Left half, 1,250 x 740 mm, of a winder's table; 12 a year. Datum: front left corner, x right, y back.

- Frame: rails 50 mm wide under y 25, 370 and 715, with M6 slot nuts.
- Guide rail on y 125: M8 every 80 mm from x 340, 5 mm pins at y 141.5. Its buffer: M6 at x 553 and 587, y 97.
- Linear drive on y 538: M6 at x 322 and 842, y ±22; pins at y 610.5.
- Spindle head: M8 at x 108 and 241, y 44 and 136; pins at (217, 44) and (132, 136).
- Screen post at (86, 640): four M6 on a 62 mm circle, cables through its middle.
- Right half: must align at y 125 and 538.
- Cables at (130, 450), (129, 90) and (1170, 648). Earth: M4 at (1090, 680).

500 N between rails may bend it 0.2 mm.

Between rails the clear span is 295 mm. With 500 N on a strip about 300 mm wide, a 12 mm aluminium plate bends 0.09 mm, while 8 mm would bend 0.3 mm. Twelve millimetres also gives the M8 screws a thread 1.5 diameters long, so every thread is cut right through and no nuts are needed below.

The half is routed from 6061 tooling plate, which comes flat, and weighs 30 kg. Eight countersunk M6 screws hold it to the frame and leave the top clear.

In the right edge are two 5 mm holes, 10 mm deep, for a round dowel and a diamond pin; two round dowels 413 mm apart would not go in reliably. The head's pair is made the same way. Cable holes are 25 mm for grommets, and 22 mm under the post. The plate is black anodised.

The model, in CadQuery:

```python
"""Left tabletop."""

import math
import cadquery as cq

CLEAR = {3: 3.4, 4: 4.5, 5: 5.5, 6: 6.6, 8: 9}  # ISO 273 clearance holes
DRILL_POINT = 118  # of the drill press's twist drills
DOWEL_D = 5
DOWEL_PRESS = 4.98
DOWEL_DEEP = 10
DIAMOND_COLLAR = (7, 2)
DIAMOND_RECESS = (7.5, 2.3)


def ring(d, count, start=0):
    """Points on a bolt circle."""
    return [(d / 2 * math.cos(a), d / 2 * math.sin(a)) for a in (math.radians(start + 360 * k / count) for k in range(count))]


def row(length, pitch):
    """Holes at a pitch, centred on a length that starts at 0."""
    count = int((length - 10) // pitch) + 1
    return [(length - (count - 1) * pitch) / 2 + k * pitch for k in range(count)]


BAY = 1250
DEPTH = 740
TOP_T = 12
PROFILE = 50
HALF = PROFILE / 2
TOP_SCREWS = [(x, y) for x in (100, BAY / 2, BAY - 100) for y in (HALF, DEPTH - HALF)] + [(300, DEPTH / 2), (BAY - 300, DEPTH / 2)]
AXIS_Y = 90
SPINDLE_PLATE_T = 16
HEAD_X = 285
HEAD_L = 209
HEAD_END_T = 10
HEAD_BASE_L = HEAD_L - SPINDLE_PLATE_T - HEAD_END_T
HEAD_BOLTS = [(x, y) for x in (-28, 22 - HEAD_BASE_L) for y in (-46, 46)]  # from the base's right end
HEAD_DOWELS = [(-52, -46), (46 - HEAD_BASE_L, 46)]
HEAD_CABLE = (-140, 0)
RAIL_30 = (28, 26, 20.5, 80, 8, 14, 12)
FRONT_RAIL_X, FRONT_RAIL_L, FRONT_RAIL_Y = 300, 2160, 125
DATUM_X = (350, 750, 1120, 1420, 1900, 2400)  # the front rail and the module lie against a row of pins each
STOP = (20, 52, 34)
STOP_SCREWS = 32
BUFFER_AT = (570, 97)
BUFFER_SCREWS = 34
TAIL_CHAIN, TAIL_CHAIN_X = (62, 28, 60, 35, 231), (1480, 1810, 1258)
CARRIAGE_CHAIN, CARRIAGE_CHAIN_X = (44, 20, 50, 28, 648), (1305, 1365, 455)
CHAIN_EAR = 12
MODULE_X = 302
MODULE_Y = 538
MODULE_W = 140
MODULE_BOLTS = [(x, y) for x in (20, 540, 1080, 1580, 2120) for y in (-22, 22)]
SCREEN_AT = (285, 250, 1600)
SCREEN_YAW = 27
POST_BACK = 438
POST_AT = (SCREEN_AT[0] - POST_BACK * math.sin(math.radians(SCREEN_YAW)), SCREEN_AT[1] + POST_BACK * math.cos(math.radians(SCREEN_YAW)))
POST_WAY = 22  # for the screen's cables, under its post
POST_SCREWS = ring(62, 4, 45)
GROMMET_HOLE = 25
HEAD_BASE_X = HEAD_X - SPINDLE_PLATE_T
TABLE_CABLES = {"motor": (130, 450), "tail": (1400, TAIL_CHAIN[4]), "carriage": (1170, CARRIAGE_CHAIN[4]), "head": (HEAD_BASE_X + HEAD_CABLE[0], AXIS_Y)}


def span(size):
    return -size / 2, size / 2


def chain_ears(chain, x):
    """Where the two screws of a drag chain's end link stand."""
    return [(x + CHAIN_EAR, chain[4] + y) for y in span(chain[0] + CHAIN_EAR)]


FRONT_RAIL_BOLTS = [(FRONT_RAIL_X + x, FRONT_RAIL_Y) for x in row(FRONT_RAIL_L, RAIL_30[3])]
STOP_X = FRONT_RAIL_X + FRONT_RAIL_L + STOP[0] / 2
STOP_BOLTS = [(STOP_X, FRONT_RAIL_Y + y) for y in span(STOP_SCREWS)]
BUFFER_BOLTS = [(BUFFER_AT[0] + x, BUFFER_AT[1]) for x in span(BUFFER_SCREWS)]
TABLE_HEAD_BOLTS = [(HEAD_BASE_X + x, AXIS_Y + y) for x, y in HEAD_BOLTS]
TABLE_DOWELS = [(HEAD_BASE_X + x, AXIS_Y + y) for x, y in HEAD_DOWELS]
TABLE_MODULE_BOLTS = [(MODULE_X + x, MODULE_Y + y) for x, y in MODULE_BOLTS]
TABLE_POST_BOLTS = [(POST_AT[0] + x, POST_AT[1] + y) for x, y in POST_SCREWS]
TABLE_CHAIN_BOLTS = chain_ears(TAIL_CHAIN, TAIL_CHAIN_X[0]) + chain_ears(CARRIAGE_CHAIN, CARRIAGE_CHAIN_X[0])
TABLE_EARTH = [(BAY - 160, 680), (BAY + 200, 680)]
DATUM_PINS = [(x, y + (width + DOWEL_D) / 2) for y, width in ((FRONT_RAIL_Y, RAIL_30[0]), (MODULE_Y, MODULE_W)) for x in DATUM_X]
SEAM_DOWELS = [(y, -TOP_T / 2) for y in (FRONT_RAIL_Y, MODULE_Y)]  # line up the two halves


def tabletop(start):
    """The half of the tabletop that begins at this x; its M8, M6 and M4 holes are threaded right through."""
    holes = [(8, FRONT_RAIL_BOLTS + TABLE_HEAD_BOLTS), (6, STOP_BOLTS + BUFFER_BOLTS + TABLE_MODULE_BOLTS + TABLE_POST_BOLTS),
             (4, TABLE_CHAIN_BOLTS + TABLE_EARTH), (DOWEL_PRESS, DATUM_PINS), (GROMMET_HOLE, list(TABLE_CABLES.values())), (POST_WAY, [POST_AT])]
    top = (
        cq.Workplane("XY")
        .rect(BAY, DEPTH, centered=False)
        .extrude(-TOP_T)
        .pushPoints(TOP_SCREWS)
        .cskHole(CLEAR[6], 2.24 * 6, 90)  # for ISO 10642 screws
    )
    for d, points in holes:
        if own := [(x - start, y) for x, y in points if start < x < start + BAY]:
            top = top.pushPoints(own).hole(d)
    return top


def pointed_recess():
    """The diamond pin's recess in the plate's edge: the collar's rim sits on the drill's cone."""
    (d, deep), slope = DIAMOND_RECESS, 1 / math.tan(math.radians(DRILL_POINT / 2))
    wall = deep - slope * (d - DIAMOND_COLLAR[0]) / 2
    y, z = SEAM_DOWELS[1]
    return (
        cq.Workplane("XY", origin=(BAY, y, z))
        .polyline([(0, 0), (0, d / 2), (-wall, d / 2), (-wall - slope * d / 2, 0)])
        .close()
        .revolve(360, (0, 0), (1, 0))
    )


def make_left_tabletop():
    # the tight holes of a round dowel and a diamond pin
    return (
        tabletop(0)
        .pushPoints(TABLE_DOWELS[:1])
        .hole(DOWEL_PRESS)
        .pushPoints(TABLE_DOWELS[1:])
        .cboreHole(DOWEL_PRESS, *DIAMOND_RECESS)
        .copyWorkplane(cq.Workplane("YZ", origin=(BAY, 0, 0)))
        .pushPoints(SEAM_DOWELS)
        .hole(DOWEL_PRESS, DOWEL_DEEP)
        .cut(pointed_recess())
    )


result = make_left_tabletop()
```
